An ionizing grid over an air inlet feeds its three bars with 4 kV AC through a bare metal rod, 4 mm across and 280 mm long, and this part insulates that rod. Measured from the rod's centre, 2 mm feed pins enter it from below at -135, 0 and 135 mm and stop 1 mm above its axis; the ceramic bushes round the pins end 5 mm below the axis, earthed tubes lie 13 mm below it and a prefilter 10 mm above it. The rod slides in endwise before the pins go in, live metal needs at least 10 mm of surface path to earth, the air is at 0 to 40 °C with some ozone from the needles, and 1,500 pieces are needed a year.

The rod has to be covered along its length and past its ends, with openings in its wall only for the pins. A straight tube does that, so I cut it from PTFE stock, which withstands ozone and needs no mould.

The outside is 10 mm, so the sleeve rests on the bushes and stays 5 mm below the prefilter. The bore is 4.2 mm, which gives the rod 0.2 mm of play to slide. That leaves a wall of 2.9 mm. The peak voltage is 4 x 1.41 = 5.7 kV, so even if all of it fell across the wall, the field would average 5.7 / 2.9 = 2 kV/mm, far below what PTFE bears.

At 296 mm long, the sleeve passes each end of the rod by 8 mm. Along the bore and over the end face, the path is 8 + 2.9 = 10.9 mm before it even reaches the outside.

Three 2 mm holes go through the lower wall only. The upper wall stays whole and covers the pins' tips.

The part in CadQuery (millimetres):

```python
"""Link sleeve."""

import cadquery as cq

BAR_PITCH = 135
LINK_D = 10
LINK_L = 296
LINK_BORE = 4.2
PIN_D = 2
BAR_Y = (-BAR_PITCH, 0, BAR_PITCH)
d = LINK_D
bore = LINK_BORE
length = LINK_L
hole = PIN_D
below = BAR_Y

tube = (
    cq.Workplane("YZ")
    .circle(d / 2)
    .circle(bore / 2)
    .extrude(length / 2, both=True)
)
pins = (
    cq.Workplane("XY")
    .pushPoints([(x, 0) for x in below])
    .circle(hole / 2)
    .extrude(-d)
)

result = tube.cut(pins)
```
